- Ties two gripper jaws together through two racks on opposite sides, so that they move equally. Datum: z 0 at the underside of the lower bearing, on the pinion's axis.
- Racks: axes 13 mm either side at z 20.5, 15.92 mm round, 100 mm of travel. Module 1.5, 20 degrees; pitch lines 11.25 mm from the pinion's axis, tooth tips at 9.75, roots at 13.1.
- Bearings: a 6202 (15 mm bore, 11 wide) from z 0, and needles that run directly on a 12 mm shaft from z 29.5 to 39.5.
- Housing: 26.5 mm bore between the bearings. The part enters from below.
- Worst case: 27 N m, 2.6 kN from each rack in the same direction.
- A position sensor may couple to the lower end with an M6 thread, which also serves to draw the part out.
- Grease-packed. 500 a year.

With pitch lines at 11.25 mm, 15 teeth would fit without profile shift, but they would be undercut: the limit is 17. I take 14 teeth, with a pitch radius of 10.5 mm, and shift the profile by 0.5 modules, or 0.75 mm. That lands on the same line and gives thick roots. The tips are 25.5 mm across, which leaves 0.5 mm in the housing.

The teeth are 17.5 mm wide and reach past the 15.92 mm racks at both ends. Between the 1 mm chamfers the tips keep 15.5 mm, so the upper chamfer takes up to 0.5 mm of their contact, 3% of the width and only at the tips, which I accept.

The racks push with 5.2 kN together, and the upper bearing takes 2.7 of it. At 5.5 mm from the gear's face that bends the 12 mm stub with 87 MPa, and a 0.8 mm fillet eases the corner. Needles roll on this stub, so it must be hard and ground.

Hence 16MnCr5: turned, hobbed, case hardened, and ground on both stubs. The lower stub has an 18 mm shoulder for the bearing and an M6 socket, 7 mm deep.

The part in FreeCAD (millimetres):

```python
"""Pinion."""

import math
import FreeCAD as App
import Part
from FreeCAD import Vector

LEAD = 0.5  # lead-in chamfer of bores and spigots
M6 = (6, 1, 5)
NEEDLE_BEARING_BORE = 12  # shaft diameter, inside the needles
NEEDLE_BEARING_OD = 16  # outside diameter, once pressed in
NEEDLE_BEARING_L = 10  # width
LOWER_BEARING, UPPER_BEARING = (15, 35, 11), (NEEDLE_BEARING_BORE, NEEDLE_BEARING_OD, NEEDLE_BEARING_L)  # 6202 and HK1210, good for 3.75 and 6.4 kN at rest
GEAR_W = 17.5
GEAR_GAP = 0.5
MODULE, TEETH, SHIFT, BACKLASH, PRESSURE_ANGLE = 1.5, 14, 0.5, 0.08, 20
PITCH, PITCH_R = math.pi * MODULE, MODULE * TEETH / 2
TIP_R, ROOT_R = PITCH_R + MODULE * (1 + SHIFT), PITCH_R - MODULE * (1.25 - SHIFT)
GEAR_CHAMFER, GEAR_SHOULDER, STUB_R = 1, 18, 0.8
STUB_TAP, STUB_DRILL = 7, 9  # M6, for the optional rotary sensor's coupling and for drawing the pinion out
STUB_GRIP, STUB_PLAY = 0.01, 0.01  # the lower stub is m5; the upper one is h6, and the needles run on it


def half_section(*points):
    """The half section of a round piece, from (diameter, z) corners."""
    corners = [Vector(d / 2, 0, z) for d, z in points]
    return Part.Face(Part.makePolygon(corners + corners[:1]))


def gear_outline():
    pressure = math.radians(PRESSURE_ANGLE)
    base_r = PITCH_R * math.cos(pressure)
    involute = lambda a: math.tan(a) - a
    half = (PITCH / 2 + 2 * SHIFT * MODULE * math.tan(pressure) - BACKLASH) / (2 * PITCH_R) + involute(pressure)
    radii = [base_r + (TIP_R - base_r) * (k / 6) ** 1.5 for k in range(7)]
    flank = [(r, half - involute(math.acos(base_r / r))) for r in radii]
    polar = lambda r, a: Vector(r * math.cos(a), r * math.sin(a), 0)
    step = 2 * math.pi / TEETH

    def spline(points):
        curve = Part.BSplineCurve()
        curve.interpolate(points)
        return curve.toShape()

    edges = []
    for k in range(TEETH):
        mid = k * step
        edges += [
            spline([polar(r, mid - a) for r, a in flank]),
            Part.Arc(polar(TIP_R, mid - flank[-1][1]), polar(TIP_R, mid), polar(TIP_R, mid + flank[-1][1])).toShape(),
            spline([polar(r, mid + a) for r, a in flank]),
            Part.Arc(polar(base_r, mid + half), polar(ROOT_R, mid + step / 2), polar(base_r, mid + step - half)).toShape(),
        ]
    return Part.Face(Part.Wire(edges))


def pinion_blank():
    """Corners (diameter, z) of the turned blank, from the lower stub up."""
    ring = LOWER_BEARING[2]
    low, top = ring + GEAR_GAP, ring + GEAR_GAP + GEAR_W
    end = top + GEAR_GAP + UPPER_BEARING[2]
    lower, upper = LOWER_BEARING[0] + STUB_GRIP, UPPER_BEARING[0] - STUB_PLAY
    return [(lower - 2 * LEAD, 0), (lower, LEAD), (lower, ring), (GEAR_SHOULDER, ring), (GEAR_SHOULDER, low), (2 * (TIP_R - GEAR_CHAMFER), low), (2 * TIP_R, low + GEAR_CHAMFER),
            (2 * TIP_R, top - GEAR_CHAMFER), (2 * (TIP_R - GEAR_CHAMFER), top), (upper, top), (upper, end - LEAD), (upper - 2 * LEAD, end)]


blank = pinion_blank()
pinion = half_section((0, 0), *blank, (0, blank[-1][1])).revolve(Vector(0, 0, 0), Vector(0, 0, 1), 360)
pinion = pinion.rotated(Vector(0, 0, 0), Vector(0, 0, 1), 180 / TEETH)  # the seam lies in a tooth gap

# root of the upper stub
upper, top = blank[-3]
stub_root = [e for e in pinion.Edges if isinstance(e.Curve, Part.Circle)
             and abs(e.Curve.Center.z - top) < 0.001 and abs(e.Curve.Radius - upper / 2) < 0.001]
pinion = pinion.makeFillet(STUB_R, stub_root)

# tooth gaps
low = Vector(0, 0, LOWER_BEARING[2] + GEAR_GAP)
gear = gear_outline().extrude(Vector(0, 0, GEAR_W)).translated(low)
pinion = pinion.cut(Part.makeCylinder(TIP_R + 1, GEAR_W, low).cut(gear))

# tapped hole in the lower stub
pinion = pinion.cut(Part.makeCylinder(M6[2] / 2, STUB_DRILL))
pinion = pinion.cut(Part.makeCylinder(M6[0] / 2, STUB_TAP))

result = pinion
Part.show(result)
```
